Design the upper housing of a round robot floor sweeper, 200,000 a year, used indoors. Heights are from the floor and plan positions from the body's axis, y forward. It meets the base at 20 mm, within radius 80. Six 2.3 x 8 mm tapping screws rise from below on radius 68.5, at 0, 51, 129, 180, 238 and 302 degrees; their heads seat at 36.4 and the joint is at 38. It holds a dust tray centred at (0, -4.8) with its foot at 8: 79.8 x 22.8 mm there, widening 1 degree a side, and 1.2 mm wider all round above 40.6. The base's inlet spout, 45.4 x 7.2, enters under the tray at (0, -5). A fan eye 24.6 mm across, top at 46.2, sits at (0, -44), and 1 l/s leaves at the rear. A 22 mm button stands at (0, 30), a 97 mm wide lid covers tray and fan, and a 4.4 mm charge socket nose sits at 189 degrees, height 22.3. The socket's body, its top at 25.2, has to be held down. The lid snaps in with four barbed legs 7 mm wide, their outer faces at x = ±47.3, at y = 1 and -38. Two brush spindles stand at (±45, 35.5), their tops at 49.9, and need backing when a brush is pushed on from below. A hand pushes on top with 50 N.

The housing has to carry a push, hold the tray and keep the air path tight. I mould it in ABS with 1.2 mm walls, 1 mm round the tray. The tray's well and the duct to the fan are part of the same piece, so the lid closes both on one flat seat and no separate duct can leak. The well leaves 0.3 mm round the tray, and one R8 corner among three of R4 lets the tray in only one way round.

Everything draws straight. The seven exhaust slots start at the ledge of the rear thumb recess, so the mould reaches them from above without a slide. At 2.8 x 10 mm each, less their draft, they give about 184 mm², and 1 l/s leaves at about 5 m/s. The charge port runs out through the lower edge for the same reason. Six 4.6 mm bosses hang down to the screws, which bite 6.4 mm deep. The flat top under 50 N is still to be tested.

CAD program (CadQuery, mm):

```python
"""Shell."""

import math
import cadquery as cq

WALL = 1.2
RIB = 1.0
DRAFT = 1.0
FINE_DRAFT = 0.6  # ribs, bosses and bores
GAP = 0.3  # between mouldings that pass each other
LEAD = 0.3  # lead-in chamfers
CASE_BOSS_D = 4.6
CASE_PILOT_D = 1.8
CASE_CIRCLE_R, CASE_ANGLES = 68.5, (0, 51, 129, 180, 238, 302)
CASE_JOINT_Z = 38
BODY_R, SHELL_R, RIM_R = 80, 79.5, 78.5
SEAM_Z, TOP_Z = 20, 55
DISC_R, GROOVE_R, GROOVE_Z = 70, 73.5, 53.2
CORNER_ROUND, RIM_ROUND, EDGE_ROUND = 1, 0.8, 0.4
NOTCH_AT, NOTCH_W, NOTCH_LEAN, NOTCH_R = (78, 10), 7, 18, 74.5
RECESS_W, RECESS_R, LEDGE_Z = 39, 75.3, 40  # thumb recess behind the lid
LIP_Z = TOP_Z - 1.5  # the rim is cut down to this at notches and recess
VENTS, VENT_W, VENT_PITCH, VENT_R, VENT_Z = 7, 2.8, 5.25, 75.8, 30
DIMPLE_D, DIMPLE_DEPTH = 1.8, 0.2
PORT_ANGLE, PORT_W, PORT_Z = 189, 4.6, 22.3
LID_W, LID_FRONT, LID_CORNER = 97, 15.5, 10
STEP_W, STEP_DEPTH, STEP_RUN = 44, 3.5, 4
LATCH_YS = (1, -38)
LATCH_W = 7
LATCH_SWING = 1
CATCH_Z = 44
BARB = 0.5
NAIL_W = 34  # the gap under the lid's rear edge
SCOOP_R = 66.5
SCOOP_DEPTH = 1.2
LATCH_X = LID_W / 2 - WALL  # outer face of the lid's legs
CATCH_X = LATCH_X + 0.2
BUTTON_AT = (0, 30)
BUTTON_D = 22
DISH_W, DISH_DEPTH = 1.5, 1  # the blend round the button
COLLAR_Z, FLANGE_D = 51.5, 25
INLET_Y = -5
INLET_L = 43
INLET_W = 4.8
WELL_Y, WELL_L, WELL_W, WELL_Z, WELL_WALL = -4.8, 82, 25, 8, 1
WELL_CORNER, KEY_CORNER = 4, 8  # one unlike corner keys the tray and the filter
MOUTH, MOUTH_Z = 1.2, 40.3  # well and tray widen by this under the filter
SHELF_W, SHELF_REAR, SHELF_CORNER, SHELF_Z = 57, -59, 12, 46.3  # the clean air's way to the fan
FAN_AT = (0, -44)
EYE_D = 22
HUB_D = 5
END_PLAY = 0.2
BRUSH_X = 45
BRUSH_Y = 35.5
BAND_Z = 48
PULLEY_W = 3.8
SOCKET_R = 77.9
SOCKET_H = 6.5
SOCKET_AXIS = 3.6
SOCKET_Z = PORT_Z - SOCKET_AXIS


def polar(radius, angle, about=(0, 0)):
    return about[0] + radius * math.cos(math.radians(angle)), about[1] + radius * math.sin(math.radians(angle))


def off_centre(edge):
    middle = edge.positionAt(0.5)
    return math.hypot(middle.x, middle.y)


def lean(height, angle=FINE_DRAFT):
    return abs(height) * math.tan(math.radians(angle))


CASE_SCREWS = [polar(CASE_CIRCLE_R, a) for a in CASE_ANGLES]
BRUSHES = [(BRUSH_X, BRUSH_Y), (-BRUSH_X, BRUSH_Y)]


def prism(sketch, z0, z1, taper=0):
    """Extrudes a sketch from z0 to z1, up or down, its sides leaning in by the taper."""
    return cq.Workplane("XY", origin=(0, 0, z0)).placeSketch(sketch).extrude(z1 - z0, taper=taper)


def turned(points, places=((0, 0),)):
    """Revolves a section of (radius, z) about an upright axis at each place."""
    solid = cq.Workplane("XZ").polyline(points).close().revolve(360, (0, 0, 0), (0, 1, 0)).val()
    return cq.Workplane("XY").pushPoints(places).eachpoint(lambda loc: solid.moved(loc))


def post(places, d, tip, root, taper=FINE_DRAFT):
    """A round boss, or a core, that is d across at its tip and widens toward its root."""
    return turned([(0, tip), (d / 2, tip), (d / 2 + lean(root - tip, taper), root), (0, root)], places)


def bore(places, d, mouth, end, taper=0, lead=LEAD):
    """A hole with a lead-in at its mouth."""
    inward = math.copysign(lead, end - mouth)
    return turned([(0, mouth), (d / 2 + lead, mouth), (d / 2, mouth + inward), (d / 2 - lean(end - mouth, taper), end), (0, end)], places)


def rounded(length, width, corner=0, at=(0, 0), grow=0, angle=0):
    outline = cq.Sketch().push([at]).rect(length + 2 * grow, width + 2 * grow, angle).reset()
    if corner:
        outline = outline.vertices().fillet(corner + grow).reset()
    return outline


def notches(radius, z1, grow=0):
    core = post([(0, 0)], 2 * (radius - grow), TOP_Z, z1, DRAFT)
    notch = prism(rounded(20, NOTCH_W + 2 * grow, at=NOTCH_AT, angle=-NOTCH_LEAN), TOP_Z, z1, DRAFT).cut(core)
    return notch.mirror("YZ", union=True)


def rear_cut(width, radius, z0, z1):
    core = post([(0, 0)], 2 * radius, z0, z1, DRAFT)
    return prism(rounded(width, 30, at=(0, -BODY_R)), z0, z1, DRAFT).cut(core)


def lid_seat(radius, z1, grow=0):
    side, front = LID_W / 2 + grow, LID_FRONT + grow
    shoulder = STEP_W / 2 - lean(grow, math.degrees(math.atan2(STEP_DEPTH, STEP_RUN)) / 2)
    right = [(side, -BODY_R), (side, front), (shoulder, front), (shoulder - STEP_RUN, front - STEP_DEPTH)]
    plane = cq.Workplane("XY", origin=(0, 0, TOP_Z))
    return (
        plane.polyline(right + [(-x, y) for x, y in reversed(right)])
        .close()
        .extrude(z1 - TOP_Z)
        .edges("|Z")
        .filter(lambda e: e.Center().y > 0 and abs(e.Center().x) > STEP_W)
        .fillet(LID_CORNER + grow)
        .edges("|Z")
        .filter(lambda e: e.Center().y > 0 and abs(e.Center().x) < STEP_W / 2 + 1)
        .fillet(1)
        .intersect(cq.Workplane("XY", origin=(0, 0, TOP_Z)).circle(radius).extrude(z1 - TOP_Z))
    )


def well_outline(grow=0):
    return (
        cq.Sketch()
        .push([(0, WELL_Y)])
        .rect(WELL_L + 2 * grow, WELL_W + 2 * grow)
        .reset()
        .vertices("<X or <Y")
        .fillet(WELL_CORNER + grow)
        .reset()
        .vertices(">(1,1,0)")
        .fillet(KEY_CORNER + grow)
        .reset()
    )


def scoop(inset=0):
    z1 = GROOVE_Z - SCOOP_DEPTH - inset
    end_r = DISC_R + 0.6 + inset - lean(GROOVE_Z - z1, DRAFT)
    return rear_cut(NAIL_W + 2 * inset, SCOOP_R - inset, GROOVE_Z, z1).intersect(post([(0, 0)], 2 * end_r, z1, GROOVE_Z, DRAFT))


def shelf_outline(grow=0):
    return rounded(SHELF_W, -SHELF_REAR, SHELF_CORNER, (0, SHELF_REAR / 2), grow)


def latches(inner, outer, width, z0, z1, taper=0, ys=LATCH_YS):
    return (
        cq.Workplane("XY", origin=(0, 0, z0))
        .pushPoints([(side * (inner + outer) / 2, y) for side in (-1, 1) for y in ys])
        .rect(outer - inner, width)
        .extrude(z1 - z0, taper=taper)
    )


def shell_body(inset=0):
    """The shell as one solid; with an inset, the room under its wall."""
    top, groove = TOP_Z - inset, GROOVE_Z - inset
    body = turned([(0, SEAM_Z - inset), (SHELL_R - inset, SEAM_Z - inset), (RIM_R - inset, top), (0, top)])
    body = body.cut(turned([(DISC_R - inset, top), (DISC_R + 0.1 - inset, groove), (GROOVE_R - LEAD + inset, groove), (GROOVE_R + inset, top)]))
    body = body.cut(notches(NOTCH_R, SEAM_Z - 2, inset))
    body = body.cut(rear_cut(RECESS_W + 2 * inset, RECESS_R - inset, TOP_Z, LEDGE_Z - inset))
    if not inset:
        body = body.cut(notches(GROOVE_R - 1, LIP_Z))
        body = body.cut(rear_cut(RECESS_W, GROOVE_R - 1, TOP_Z, LIP_Z))
        body = (
            body.edges()
            .filter(lambda e: e.geomType() != "LINE" and e.BoundingBox().zlen > 10 and off_centre(e) > RIM_R)
            .fillet(CORNER_ROUND)
        )
        body = body.edges(">Z").filter(lambda e: off_centre(e) > GROOVE_R + 0.1).fillet(RIM_ROUND)
        body = (
            body.edges("%CIRCLE")
            .filter(lambda e: round(e.radius(), 2) in (DISC_R, GROOVE_R))
            .fillet(EDGE_ROUND)
        )
    return (
        body.cut(lid_seat(DISC_R + 2, groove, GAP + inset))  # the lid's seat
        .cut(prism(well_outline(min(inset, WELL_WALL)), GROOVE_Z, WELL_Z - inset, DRAFT))  # tray well
        .cut(prism(well_outline(MOUTH + min(inset, WELL_WALL)), GROOVE_Z, MOUTH_Z - inset, DRAFT))
        .cut(prism(shelf_outline(inset), GROOVE_Z, SHELF_Z - inset, DRAFT))  # duct to the fan
        .cut(scoop(inset))  # room for a thumbnail under the lid
    )


def shell_room():
    """The room in the shell, less the bosses and ribs that hang in it"""
    room = shell_body(WALL)
    room = room.cut(post(CASE_SCREWS, CASE_BOSS_D, CASE_JOINT_Z, TOP_Z))
    room = room.cut(post([BUTTON_AT], FLANGE_D + 2 * GAP, COLLAR_Z, TOP_Z, DRAFT))
    for at in BRUSHES:  # these back the spindles while a brush is pushed on
        room = room.cut(prism(rounded(HUB_D, WALL, at=at), TOP_Z - WALL, BAND_Z + PULLEY_W / 2 + 2 * END_PLAY, DRAFT))
    room = room.cut(prism(rounded(8, 1.5, at=polar(SOCKET_R + 1, PORT_ANGLE), angle=PORT_ANGLE), TOP_Z, SOCKET_Z + SOCKET_H + 0.1, FINE_DRAFT))  # holds the socket down
    return room.cut(latches(CATCH_X, CATCH_X + WALL, LATCH_W, GROOVE_Z - WALL, CATCH_Z, FINE_DRAFT))  # catches for the lid


def vent_outline(x, inward=0):
    return (
        cq.Sketch()
        .push([(x, -BODY_R)])
        .rect(VENT_W - 2 * inward, 30 - 2 * inward)
        .reset()
        .circle(VENT_R + inward, mode="s")
        .reset()
        .vertices("not <Y")
        .fillet(0.7 - inward)
        .reset()
    )


def vent_slot(x):
    end = vent_outline(x, lean(LEDGE_Z - VENT_Z, DRAFT)).moved(cq.Location(cq.Vector(0, 0, LEDGE_Z)))
    start = vent_outline(x).moved(cq.Location(cq.Vector(0, 0, LEDGE_Z)))
    end = end.moved(cq.Location(cq.Vector(0, 0, VENT_Z - LEDGE_Z)))
    return cq.Workplane("XY").placeSketch(start, end).loft(ruled=True)


shell = (
    shell_body()
    .union(prism(well_outline(WELL_WALL), GROOVE_Z, WELL_Z - WALL, DRAFT))
    .cut(prism(well_outline(), GROOVE_Z, WELL_Z, DRAFT))
    .cut(prism(well_outline(MOUTH), GROOVE_Z, MOUTH_Z, DRAFT))
    .cut(prism(shelf_outline(), GROOVE_Z, SHELF_Z, DRAFT))
    .cut(shell_room())
)
for i in range(VENTS):
    shell = shell.cut(vent_slot((i - (VENTS - 1) / 2) * VENT_PITCH))

port_plane = cq.Plane(
    origin=(*polar(SHELL_R, PORT_ANGLE), PORT_Z - PORT_W),
    xDir=(*polar(1, PORT_ANGLE + 90), 0),
    normal=(*polar(1, PORT_ANGLE), 0),
)
shell = shell.cut(cq.Workplane(port_plane).slot2D(3 * PORT_W, PORT_W, 90).extrude(2 * WALL, both=True))

hole = BUTTON_D / 2 + GAP
shell = (
    shell.cut(turned([(0, TOP_Z), (hole + DISH_W, TOP_Z), (hole, TOP_Z - DISH_DEPTH), (hole - lean(TOP_Z - COLLAR_Z), COLLAR_Z), (0, COLLAR_Z)], [BUTTON_AT]))
    .cut(post([(0, -(DISC_R + GROOVE_R) / 2)], DIMPLE_D, GROOVE_Z - DIMPLE_DEPTH, GROOVE_Z, 30))
    .cut(bore(CASE_SCREWS, CASE_PILOT_D, CASE_JOINT_Z, TOP_Z - WALL - 0.2, FINE_DRAFT))
    .cut(
        cq.Workplane("XY", origin=(0, INLET_Y, WELL_Z))
        .slot2D(INLET_L + 2 * (WALL + GAP), INLET_W + 2 * (WALL + GAP))
        .extrude(-WALL)
    )
    .cut(post([FAN_AT], EYE_D + 2 * (WALL + GAP), SHELF_Z - WALL, SHELF_Z, 0))
)
for y, swing in zip(LATCH_YS, (0, LATCH_SWING)):  # the rear slots leave room for the lid to tilt up
    shell = shell.cut(latches(LATCH_X - RIB - 2 * BARB - GAP, CATCH_X, LATCH_W + 2 * GAP + swing, GROOVE_Z, GROOVE_Z - WALL, ys=[y - swing / 2]))

result = shell
```
